Two of these, 90 mm apart inside, form the cheeks of a track frame's beam, whose 6 mm top plate ends at z 264; x runs rearward and z up from the ground, in mm. M10 frame bolts pass at (-184, 246), (-20, 188), (197, 244) and (306, 178), 15.95 mm rocker pins at (-180, 175) and (-204, 202), M8 screws for the arm pivots at (-51, 135), (-5, 135) and (188, 135), and M8 screws for the arm stops at (-84.8, 122.7), (28.8, 122.7) and (221.8, 122.7). The 90 mm wheels run in the same plane, with centres at (-125, 66), (69, 66) and (262, 66), and swing up by 26° about those pivots in turn; a kerb puts 3.5 kN on a plate at the second rocker pin and 2.7 kN at an arm stop, in mud and water, and 480 are needed a year.

All the holes lie in one plane, and the part is to be joined to a top plate. A flat 5 mm S235 plate, laser-cut in one pass and then welded, does both.

The outline follows the wheels. The plate reaches down to z 110 only round the arm pivots and stops. Elsewhere its lower edge stays at z 156 or higher, because a raised wheel's top comes to z 150. Beside the two feet, a raised wheel still passes with more than 4 mm of room.

The rocker pins go right through, so their holes are 16.2 mm. At 3.5 kN the bearing pressure is 3,500 / (16 × 5) = 44 MPa. The arm pins end at the plate and are held by M8 screws, so 9 mm holes are enough there, and 8 mm of metal stay below the stops. The concave corners are rounded by 8 to 12 mm to ease stress.

The part in CadQuery (millimetres):

```python
"""Beam plate, drawn flat: x runs rearward, y is the height above the ground (the brief's z), and z is the thickness."""

from math import acos, cos, radians, sin, tan
import cadquery as cq

CLEAR = {3: 3.4, 4: 4.5, 5: 5.5, 6: 6.6, 8: 9, 10: 11}
BEAM_IN = 45
BEAM_OUT = 50
BEAM_TOP = 264
ARM_Z = 135
ARMS = [(-51, -1), (-5, 1), (188, 1)]  # the pivot's x; leading -1, trailing 1
STOP_R = 36
STOP_ANGLE = -20
PIN_HOLE = 16.2
STOP_AT = (STOP_R * cos(radians(STOP_ANGLE)), STOP_R * sin(radians(STOP_ANGLE)))
ROCKER_STOP = (-204, 202)
ROCKER = (-180, 175)  # the pin on which the rocker turns
MOUNTS = [(-184, 246), (-20, 188), (197, 244), (306, 178)]


def outline(*corners):
    """A closed outline through corners (x, y, radius)."""
    points, runs = [cq.Vector(x, y) for x, y, _ in corners], []
    for k, (_, _, radius) in enumerate(corners):
        p = points[k]
        a, b = (points[k - 1] - p).normalized(), (points[(k + 1) % len(points)] - p).normalized()
        half = acos(a.dot(b)) / 2
        runs.append((p + a * (radius / tan(half)), p + (a + b).normalized() * (radius / sin(half) - radius), p + b * (radius / tan(half))))
    start, middle, end = runs[0]
    sketch = cq.Workplane("XY").moveTo(start.x, start.y).threePointArc(middle, end)
    for start, middle, end in runs[1:]:
        sketch = sketch.lineTo(start.x, start.y).threePointArc(middle, end)
    return sketch.close()


def make_beam_plate():
    t, low, lobe, foot = BEAM_OUT - BEAM_IN, 168, 156, 110
    return (
        outline((-196, BEAM_TOP, 5), (-232, 205, 20), (-214, lobe, 25), (-168, lobe, 12), (-152, low, 12), (-110, low, 8), (-98, foot, 12), (42, foot, 12), (54, low, 8), (120, low, 8), (180, foot, 15),
                (236, foot, 12), (244, low, 8), (322, 164, 8), (322, BEAM_TOP, 5))
        .extrude(t)
        .faces(">Z").workplane(origin=(0, 0, 0))
        .pushPoints(MOUNTS).hole(CLEAR[10])
        .pushPoints([ROCKER, ROCKER_STOP]).hole(PIN_HOLE)
        .pushPoints([(x, ARM_Z) for x, _ in ARMS]).hole(CLEAR[8])
        .pushPoints([(x + way * STOP_AT[0], ARM_Z + STOP_AT[1]) for x, way in ARMS]).hole(CLEAR[8])
    )


result = make_beam_plate()
```
